This is the removable underside of a tracked robot's hull; taking it off gives access to the electronics. Datum: x from the middle, y rearward from the front axle, z up from the floor, in mm.

It closes the hull from y 56 to the tail. Its seats lie 1.5 inside the line (y 56, z 42), (570, 42), (598, 64), (598, 131), with corners rounded 16. The side plates' edges reach to x ±123. Cross ribs 7 wide back it at y 164, 292 and 420. Inside the screws, a foam cord 2 x 2 lies in a rebate 1.35 deep in the seats. In front, the nose cover ends at y 55.8. Near y 528 the axle holders slide on the side plates' outsides, from x ±123 outward, and reach down to z 41.5. The handle's legs pass over the tail with their underside at z 131.

M3 threads wait at x ±120: nine a side from y 81 at a pitch of 58, shared with skid strips underneath, and two a side in the tail at z 85 and 105. More are at x ±40, at y 60 and at z 127. A pressure vent M12 sits in the tail at x 0, z 100.

Landing on a stone puts 970 N anywhere on the flat. Expect mud and water. Yearly need: 20.

The stone decides the sheet. The longest bay runs about 140 mm from the last rib to the bend. With 970 N on a 20 mm patch, the formula for a simply supported plate gives about 430 MPa in a 2 mm sheet. 7075-T6 yields at about 500 MPa; 6061 and 5052 would stay dented. 7075 corrodes sooner than they do in mud and water, so the sheet is painted all over.

Laser cutting and two rolled bends need no tooling. The seats' 16 mm radius is eight times the thickness, which suits this hard alloy, as it cracks in tight bends.

The sheet seats on the given faces, and its outside stands 0.5 mm below the line. One piece runs from the sill up the tail, so there is no seam at the low corner where water collects. All 26 screw holes are plain 3.4 mm clearance holes, and the vent has one of 12.2 mm. The sheet is 245.6 mm wide and ends at z 130.5, which leaves 0.2 mm to the axle holder at each side and 0.5 mm to the handle over its top edge. At the hull's full 246 mm and z 131 it would have no gap to them, so an edge cut slightly large, or its paint, would foul them. The part is long and limp, so a chamfer mill breaks its edges.

The part in CadQuery (millimetres):

```python
"""Belly. The service cover under the hull, which rises into the tail."""

import cadquery as cq

CLEAR = {3: 3.4, 4: 4.5, 5: 5.5, 6: 6.6}
GASKET = 2
HULL_HALF = 123
PLATE = 8
SKIN, SKIN_BEND = 1.5, 16
BELLY = 2
RUNNER_Y = 313
RUNNER_PITCH = 58
RUNNER_SCREWS = 9
BELLY_Z = 42
TAIL_Y = 598
DECK_Y = 56
SILL_END = 64
SEAM = 0.4
HOLDER_GAP, HANDLE_GAP = 0.2, 0.5  # room for the cut's tolerance and the paint
DECK_Z = 131
DECK = 10
BELLY_LINE = [(TAIL_Y, DECK_Z), (TAIL_Y, 64), (570, BELLY_Z), (DECK_Y + SEAM / 2, BELLY_Z)]

EDGE_X = HULL_HALF - (PLATE - GASKET) / 2
BELLY_SPOTS = [26, 46]  # down from the deck
CROSS_SPOTS = (40, -40)
SILL_SCREWS = [((DECK_Y + SILL_END) / 2, x) for x in CROSS_SPOTS]
BELLY_SCREWS = [(DECK_Z - along, x) for x in (EDGE_X, -EDGE_X) for along in BELLY_SPOTS]
BELLY_PROUD = BELLY - SKIN
TAIL_SCREWS = [(DECK_Z - (DECK - GASKET) / 2, x) for x in CROSS_SPOTS]
BREATHER = (100, 0)


def shifted(line, by):
    """A skin's line moved inward."""
    ways = [(cq.Vector(*b) - cq.Vector(*a)).normalized() for a, b in zip(line, line[1:])]
    inward = [cq.Vector(w.y, -w.x) for w in ways]
    moves = [inward[0], *((a + b) * (1 / (1 + a.dot(b))) for a, b in zip(inward, inward[1:])), inward[-1]]
    return [(y + m.x * by, z + m.y * by) for (y, z), m in zip(line, moves)]


def bends(points):
    """The edges across the skin at the two bends of its line."""
    first, second = [cq.selectors.NearestToPointSelector((0, y, z)) for y, z in points[1:-1]]
    return first + second


line = [(TAIL_Y, DECK_Z - HANDLE_GAP), *BELLY_LINE[1:]]  # the screws still count from the full line
outer = shifted(line, -BELLY_PROUD)
inner = shifted(line, SKIN)
half = HULL_HALF - HOLDER_GAP

cover = (
    cq.Workplane("YZ")
    .workplane(offset=-half)
    .polyline(outer + inner[::-1])
    .close()
    .extrude(2 * half)
    .edges(bends(inner))
    .fillet(SKIN_BEND)
    .edges(bends(outer))
    .fillet(SKIN_BEND + SKIN + BELLY_PROUD)
)

# screws up into the runners and the sill
under = BELLY_Z - BELLY_PROUD
cover = (
    cover.copyWorkplane(cq.Workplane("YX", origin=(0, RUNNER_Y, under)))
    .rarray(RUNNER_PITCH, 2 * EDGE_X, RUNNER_SCREWS, 2)
    .hole(CLEAR[3], BELLY)
    .copyWorkplane(cq.Workplane("YX", origin=(0, 0, under)))
    .pushPoints(SILL_SCREWS)
    .hole(CLEAR[3], BELLY)
)

# screws and breather in the tail
tail = cq.Workplane("ZX", origin=(0, TAIL_Y + BELLY_PROUD, 0))
cover = (
    cover.copyWorkplane(tail)
    .pushPoints(BELLY_SCREWS + TAIL_SCREWS)
    .hole(CLEAR[3], BELLY)
    .copyWorkplane(tail)
    .pushPoints([BREATHER])
    .hole(12.2, BELLY)
)

result = cover
```
